Make the oval core that bends a thin ball bearing, and through it a flexible gear, twice per motor turn.

The bearing is 35.6 mm in bore and 7.2 mm wide; its inner ring is 38.2 mm outside when round. It must be stretched by 0.3 mm in radius on one axis and drawn in as much on the other. It must not creep, yet the press may put no more than 70 MPa into its thin inner ring.

Behind the part lies a driving disc. Its two lugs are 5.985 mm wide and 2.7 mm high, from 12.2 to 17 mm radius, with at most 0.02 mm of play on their width. The ball row must lie 4.5 mm ahead of the disc's face, with 0.1 mm of running gap to the disc.

A 21 mm hub passes through and may sit 0.25 mm off centre. In front, a flat washer bears on the part. Torque peaks at 1.3 N m. Speed is 2,000 rpm at rated load, and 5,000 are needed a year.

The oval sets how the gear meshes, so it has to be ground. I use tempered 42CrMo4: a turned blank, with oval and slot milled, then ground. It needs no hardening afterwards that could move the shape.

The half axes are 17.505 and 18.105 mm: the bearing's bore radius, 0.3 mm less and more, plus half of a 0.01 mm press. That press strains the ring by 0.01/35.6, just under 60 MPa.

A shoulder 0.8 mm high at the rear sets the ball row: 0.1 + 0.8 + 3.6 = 4.5 mm. It is 37.4 mm across, so it backs the inner ring but stays inside its outer edge. The total height of 8 mm brings the front flush with the bearing.

The slot for the lugs is 6 mm wide and 3 mm deep. It runs along the short axis, so the long axis, which pushes the teeth in, keeps its full seat. The 21.6 mm bore gives the hub 0.3 mm each way.

The part in CadQuery (millimetres):

```python
"""Cam. The rear face is at z = 0, the long axis of the oval along y and the Oldham slots along x."""

import cadquery as cq

EDGE = 0.4  # chamfer of outer edges and lead-ins
LEAD_IN = 0.3  # chamfer of small seats and slots
CAM_PRESS = 0.01
FLEX_TEETH, SPLINE_TEETH = 160, 162
MODULE = 0.3
WAVE = (SPLINE_TEETH - FLEX_TEETH) * MODULE / 2
HUB_D = 21
SLOT_W = 6
FLOAT = 0.3  # of the hub each way, until it meets the cam's bore
CAM_H, CAM_SLOT_DEPTH, SHOULDER_D = 8, 3, 37.4
BEARING_BORE, BEARING_W = 35.6, 7.2
SHOULDER_H = CAM_H - BEARING_W


def oval(d):
    """The half axes of a ring of diameter d once it sits on the cam."""
    return d / 2 - WAVE, d / 2 + WAVE


def slot_section(plane, depth):
    """An Oldham slot with its lead-in; the mouth lies on the plane's x axis, and the slot runs in along its y."""
    half = [(SLOT_W / 2 + LEAD_IN, 0), (SLOT_W / 2, LEAD_IN), (SLOT_W / 2, depth)]
    return cq.Workplane(plane).polyline(half + [(-x, y) for x, y in half[::-1]]).close()


cam = (
    cq.Workplane("XY")
    .circle(SHOULDER_D / 2)
    .extrude(SHOULDER_H)
    .union(cq.Workplane("XY").ellipse(*oval(BEARING_BORE + CAM_PRESS)).extrude(CAM_H))
    .cut(cq.Workplane("XY").circle(HUB_D / 2 + FLOAT).extrude(CAM_H))
)
cam = cam.faces(">Z").edges().chamfer(LEAD_IN)
cam = cam.faces("<Z").edges(cq.selectors.RadiusNthSelector(0)).chamfer(EDGE)
cam = cam.cut(slot_section("YZ", CAM_SLOT_DEPTH).extrude(SHOULDER_D, both=True))

result = cam
```
